- Oil pressure on this part holds a vacuum pump's inlet valve open. When the pressure fails, a spring pushes it up and shuts the valve.
- Heights are in mm from the cylinder floor, valve shut.
- Cylinder: 20 bore from 10 to 40, 19.75 below. Its 5 mm side holes are the feed at 42, spill at 28.5 and vent at 4.
- Spring: on the floor, 13.2 inside, 28 long at 35 N; 53 N after 10 of travel.
- Guide: 10 bore from 48 to 77, with oil below and vacuum above. No leakage is allowed.
- Valve disc with facing and washer: 8 bore, 10.6 high in all, underside at 102.3, gas-tight on this part.
- Travel: 10 down at 2.6 bar. The spill must open from 9, and travel must end at 12.
- Oil at 70 to 80 °C; water vapour at the top.
- 3,000 a year.

- **One turned piece.** Piston, stem and stop share one axis and slide in two bores, so all are turned from one 303 bar, 104 mm long. 303 cuts freely and stands the water vapour.
- **Piston.** 19.9 mm in diameter, with 0.1 mm of play to limit leakage. It reaches from 28, on the spring, to 40. Its top edge therefore meets the spill hole's upper edge, at 31, after 9 mm.
- **Force.** The ring round the 9.95 mm stem is 233 mm². At 2.6 bar it gives 61 N, which balances 53 N of spring and 8 N of atmosphere on the stem.
- **Tail.** A 10 mm pin inside the spring ends 12 mm above the floor and so ends the travel.
- **Seals.** The stem's O-ring groove, at 66, stays inside the guide over the whole travel. A second O-ring seals the disc on a 7.95 mm spigot, and a circlip holds it against the shoulder. At the thinnest section, 5.6 mm, 61 N is only 2.5 MPa.

The model, in OpenSCAD:

```openscad
// Valve piston, in its place with the valve shut; z = 0 lies 25 mm above the cylinder floor.

$fn = 96;

SEAT_Y = 86;
DISC_T = 4;
FACING_T = 2;
DISC_Y = SEAT_Y - FACING_T - DISC_T + 0.3;
DISC_BORE = 8;
DISC_HUB_Y = DISC_Y - 3;
CLIP_Y = DISC_Y + DISC_T + FACING_T + 1.6;
STEM_D = 10;
STEM_RING_Y = 41;
PISTON_D = 20;
PISTON_TOP = 15;
PISTON_L = 12;
CYLINDER_FLOOR = -25;
VALVE_LIFT = 12;
PISTON_PLAY = 0.1;
RUN = 0.05;

// A solid of revolution about z from [diameter, z] corners.
module turned(profile) {
    rotate_extrude()
        polygon([for (p = profile) [p[0] / 2, p[1]]]);
}

module ring(inside, outside, height) {
    turned([[inside, 0], [outside, 0], [outside, height], [inside, height]]);
}

module groove(d, start, end, other) {
    translate([0, 0, start])
        ring(min(d, other), max(d, other), end - start);
}

PISTON_BOTTOM = PISTON_TOP - PISTON_L;
PISTON_TAIL = CYLINDER_FLOOR + VALVE_LIFT;
STEM_END = CLIP_Y + 3;
DISC_RING_Y = DISC_Y + 1;
STEM_SPIGOT = [
    [DISC_BORE - 1, STEM_END],
    [DISC_BORE - RUN, STEM_END - 0.8],
    [DISC_BORE - RUN, DISC_HUB_Y]
];
PISTON_STEM = [
    [STEM_D - RUN, DISC_HUB_Y],
    [STEM_D - RUN, PISTON_TOP],
    [PISTON_D - PISTON_PLAY, PISTON_TOP],
    [PISTON_D - PISTON_PLAY, PISTON_BOTTOM]
];
// DIN 471 8, O-rings 5.5 x 1.5 and 7.5 x 1.5
STEM_GROOVES = [
    [7.6, CLIP_Y, CLIP_Y + 0.9],
    [5.6, DISC_RING_Y - 1, DISC_RING_Y + 1],
    [7.4, STEM_RING_Y - 1, STEM_RING_Y + 1]
];

difference() {
    turned(concat(
        [[0, STEM_END]],
        STEM_SPIGOT,
        PISTON_STEM,
        [[STEM_D, PISTON_BOTTOM], [STEM_D, PISTON_TAIL], [0, PISTON_TAIL]]
    ));
    for (cut = STEM_GROOVES)
        groove(cut[0], cut[1], cut[2], STEM_D + 1);
}
```
